We need a cross wall for the satellite's electronics bay that carries two reaction wheels and a magnetic torque rod. The bay is 102 mm wide between its side walls and 91 mm high between its decks. Take the middle of the bay as datum, x across and z up.

- Both side walls have M3 holes at z = ±15 mm, on the wall's mid-plane.
- The wheels stand on the rear face. One has M3 threads, 7 mm deep, at (-12, ±20), the other at (4, -7) and (44, -7).
- The rod's feet, 10 mm thick, stand on the front face at (±31, 8), with M2.5 screws.
- Bundles of leads up to 2.6 mm thick must pass front to rear near both decks, between 28 and 40 mm from the middle and from x = -45 to 0.

Each wheel weighs 0.3 kg and sees 20 g at launch, so 59 N. Two are needed a year.

The wall has to hold two 59 N loads and still let the harness through. I mill it from 6061-T6 plate, 102 x 90 x 6 mm. It fills the width, so the side walls clamp on it, and leaves 0.5 mm to each deck.

The thickness comes from the edges: an M3 thread in a 6 mm edge keeps 1.5 mm of metal on each side. There are two such threads an edge, 7 mm deep.

Two openings of 94 x 14 mm run along the top and bottom, from 27 to 41 mm off the middle. Their half at negative x takes the lead bundles, the other half saves weight, and a 4 mm border remains. Between them stays a solid band 54 mm high, which holds every wheel and rod screw. The wheel holes are countersunk on the front face, and the rod's two holes are tapped M2.5.

On sharp, bare edges the leads can chafe at launch. So the openings' edges have a 0.3 mm chamfer on both faces, where the border is then 3.7 mm. I line the half that takes the leads with 0.8 mm FKM rubber strip, 6 mm wide and bonded in flush with both faces. It runs from x = 5 round the end at negative x and back to x = 5. That leaves 27.8 to 40.2 mm off the middle, and the leads need 28 to 40. At the end it leaves x = -46.2, and they need -45.

The openings' corners have a radius of 2.5 mm, or 1.7 mm inside the strip, which clears the corners of the leads' field by 0.1 mm. A radius of 4 mm would cut into them by 0.4 mm.

The part in build123d (millimetres):

```python
"""Wheel bulkhead, seen from the front: x runs across and y up from the bay's middle, and z = 0 is the rear face.

WHEEL_X_AT, WHEEL_Z_AT and TORQUER_X_AT count x from the satellite's middle, where the bay's middle is at BUS_X."""

import math
from functools import cache
from build123d import *

BUS_X, BULKHEAD_T, BULKHEAD_W, BULKHEAD_H = -54, 6, 102, 90
CLEAR = {2: 2.4, 2.5: 2.9, 3: 3.4}  # ISO 273 clearance holes
PITCH = {2: 0.4, 2.5: 0.45, 3: 0.5, 6: 1}
SINK = 2.24  # ISO 10642 head, in diameters
THREAD_DEPTH = 7
EDGE_BREAK = 0.3  # on the openings' edges, so that no lead chafes
WHEEL_EDGE_Z = (-15, 15)
WHEEL_MOUNTS = ((-20, 8), (20, 8))
WHEEL_X_AT = -58
WHEEL_Z_AT = (-30, -15)
TORQUER_L = 62
TORQUER_X_AT = (BUS_X, 8)


def aim(point, way):
    """A place at point whose Z looks along way."""
    return Location(Plane(point, z_dir=way))


def beside(centre, offset):
    return [(centre[0] - offset, centre[1]), (centre[0] + offset, centre[1])]


@cache
def blind(d, depth, core=None, extra=0.0, lead_in=0.0):
    """A blind hole down from z = 0: d to depth, then its drill goes on by extra and ends in its point."""
    r = (core or d) / 2
    mouth = [(d / 2 + lead_in, 0), (d / 2, -lead_in)] if lead_in else [(d / 2, 0)]
    step = [(r, -depth), (r, -depth - extra)] if extra else []
    with BuildPart() as hole:
        with BuildSketch(Plane.XZ):
            Polygon((0, 0), *mouth, (d / 2, -depth), *step, (0, -depth - extra - r * math.tan(math.radians(31))), align=None)
        revolve()
    return hole.part


def tapped(d, depth=THREAD_DEPTH):
    return blind(d, depth, d - PITCH[d], 2 * PITCH[d])


def bulkhead_edges(left, right):
    return [aim((s * BULKHEAD_W / 2, z, BULKHEAD_T / 2), (s, 0, 0)) for s, heights in ((-1, left), (1, right)) for z in heights]


BULKHEAD_WHEEL_SCREWS = [(WHEEL_X_AT - up, across) for across, up in WHEEL_MOUNTS] + [(WHEEL_Z_AT[0] + across, WHEEL_Z_AT[1] + up) for across, up in WHEEL_MOUNTS]

with BuildPart() as bulkhead:
    with BuildSketch():
        Rectangle(BULKHEAD_W, BULKHEAD_H)
        with GridLocations(1, 68, 1, 2):
            RectangleRounded(BULKHEAD_W - 8, 14, 2.5, mode=Mode.SUBTRACT)  # the half at -x is lined with 0.8 rubber strip, which isn't drawn
    extrude(amount=BULKHEAD_T)
    chamfer([e for face in bulkhead.faces().filter_by(Axis.Z) for wire in face.inner_wires() for e in wire.edges()], EDGE_BREAK)
    with Locations([(x - BUS_X, z, BULKHEAD_T) for x, z in BULKHEAD_WHEEL_SCREWS]):
        CounterSinkHole(CLEAR[3] / 2, SINK * 3 / 2, counter_sink_angle=90)
    with Locations(beside((TORQUER_X_AT[0] - BUS_X, TORQUER_X_AT[1]), TORQUER_L / 2)):
        Hole(2.5 / 2)
    with Locations(bulkhead_edges(WHEEL_EDGE_Z, WHEEL_EDGE_Z)):
        add(tapped(3), mode=Mode.SUBTRACT)

result = bulkhead.part
```
